The robot's gripper lets go of each apple over this part, which must lead it onto a belt.

Datum: the belt's middle line at its edge; x points away from the belt, y back along the row. The part lies on two ribs across x = 25 and 150 mm, from y = -78 to 55. On them it falls 10 degrees toward the belt and 10 degrees toward +y. The belt takes fruit at x = 0 over 74 mm each side.

Apples of up to 100 mm and 0.4 kg drop plumb by up to 140 mm. Their line of fall meets the tilted floor at x = 175, y = -260. Foam will line it: 15 mm on the floor. Linings on the walls take 7 mm inside and rise 10 mm above the metal.

The gripper arrives from -y and leaves over the machine's side. There the lined walls must stay below 55 mm, the height at which its jaws pass the inner wall's front end. It works in rain and juice; 60 a year.

The drop point lies well outside the belt's width, so the tray is a slanted trough. It starts round the drop point and widens to the full width of the belt's mouth. The two falls do the moving: apples roll against the inner wall, along it to the back wall, then along that to the belt.

One blank of 2 mm 5052-H32 is laser-cut, and four walls are folded up. The load is only an apple, so stiffness comes from the folds. It is welded to the ribs.

Between the linings at least 118 mm stay clear for a 100 mm apple, but the drop point is not in the middle of the trough. If the front and outer walls started at 45 mm, the line of fall on the tilted tray would pass 31 mm from the front lining's top edge and 46 mm from the outer one's, where such an apple needs 50 mm, so it would strike both. The front wall is therefore only 15 mm high and goes unlined, as the floor's foam stands 2 mm above its edge; the linings' designer is asked to leave that lining out. The outer wall starts at 15 mm too. The apple lands on the floor's foam while its middle is still 55 mm from the outer lining's top edge, and keeps 51 mm if it sinks 10 mm into that foam; a wall that started at 25 mm would leave it 48 mm then. Both falls lead the apple away from these low edges. The inner wall is 40 mm high, 50 with lining, which gives the gripper 5 mm of clearance at its front end; at 45 mm it would leave none. The outer wall rises from 15 to 110 mm and meets a 110 mm back wall, where rolling apples hit. The belt edge and the short uphill edge beside it stay open. At the corners the walls clear each other.

The part in build123d (millimetres):

```python
"""Catch tray, drawn level with the floor's underside on z = 0. On its ribs the floor falls both along the row and toward the belt; the inner wall leads the apple past the open jaws."""

from math import atan2, cos, dist, pi, radians, sin, tan
from build123d import *

TRAY_T = 2
TRAY_FLOOR = [(4, -74), (65, -74), (105, -325), (245, -297), (170, 74), (4, 74)]
TRAY_WALLS = {"inner": (40, 40), "front": (15, 15), "outer": (15, 110), "back": (110, 110)}  # height at each end; low round the drop point, and the front stays unlined
TRAY_EDGES = dict(zip(TRAY_WALLS, zip(TRAY_FLOOR[1:], TRAY_FLOOR[2:])))
CUT = Mode.SUBTRACT


def Z(z):
    """The plane square to z; sketches on it give (x, y)."""
    return Plane.XY.offset(z)


def laid(plane, sketch):
    """The sketch on its plane, facing along the positive axis."""
    faces = [plane * face for face in sketch.faces()]
    return Sketch([-face for face in faces] if plane.z_dir.Y < -0.5 else faces)


def outline(points, r=0):
    """A face through corners (u, v), each rounded by r, or (u, v, radius)."""
    corners, runs = [Vector(*p[:2]) for p in points], []
    for k, corner in enumerate(corners):
        radius = points[k][2] if len(points[k]) > 2 else r
        back, on = (corners[k - 1] - corner).normalized(), (corners[(k + 1) % len(corners)] - corner).normalized()
        half = radians(back.get_angle(on)) / 2
        crown = corner + (back + on).normalized() * (radius / sin(half) - radius) if radius else None
        runs.append((corner + back * (radius / tan(half)), crown, corner + on * (radius / tan(half))))
    arcs = [Edge.make_three_point_arc(*run) for run in runs if run[1] is not None]
    face = Face(Wire(arcs + [Edge.make_line(runs[k - 1][2], run[0]) for k, run in enumerate(runs)]))
    return face if face.normal_at().Z > 0 else -face


def poly(plane, points, r=0):
    return laid(plane, outline(points, r))


def strip(plane, points, t):
    """The section of a folded sheet: one face follows the points, the metal lies to their left. Inside radius 1.5 t."""
    headings = [atan2(b[1] - a[1], b[0] - a[0]) for a, b in zip(points, points[1:])]
    near, far = [], []
    for (u, v), before, after in zip(points, headings[:1] + headings, headings + headings[-1:]):
        turn = (after - before + pi) % (2 * pi) - pi
        radii = (0, 0) if abs(turn) < 1e-6 else (2.5 * t, 1.5 * t) if turn > 0 else (1.5 * t, 2.5 * t)
        way, depth = before + turn / 2, t / cos(turn / 2)
        near.append((u, v, radii[0]))
        far.append((u - depth * sin(way), v + depth * cos(way), radii[1]))
    return poly(plane, near + far[::-1])


def flange(a, b, height, t, inset=1):
    """Folds a wall up from the edge a to b of a floor on z = 0, which lies to the left of that edge."""
    along = (Vector(*b) - Vector(*a)).normalized()
    across = Plane(Vector(*a) + along * inset, x_dir=along.cross(Vector(0, 0, 1)), z_dir=-along)
    section = strip(Plane.XY, [(-0.5, 0), (2.5 * t, 0), (2.5 * t, height)], t)
    extrude(across * section, dist(a, b) - 2 * inset, dir=along)


def tray_wall(which):
    """The upright plane on an edge of the tray's floor; it faces outward."""
    a, b = (Vector(*corner) for corner in TRAY_EDGES[which])
    return Plane(a, x_dir=b - a, z_dir=(b - a).cross(Vector(0, 0, 1)))


with BuildPart() as p:
    extrude(poly(Z(0), TRAY_FLOOR), TRAY_T)
    for which, (a, b) in TRAY_EDGES.items():
        flange(a, b, TRAY_WALLS[which][1], TRAY_T, inset=8 if which == "inner" else 3)
    low, high = TRAY_WALLS["outer"]
    extrude(tray_wall("outer") * outline([(0, low), (dist(*TRAY_EDGES["outer"]) - 20, high), (0, high)]), 3 * TRAY_T, mode=CUT)

result = p.part
```
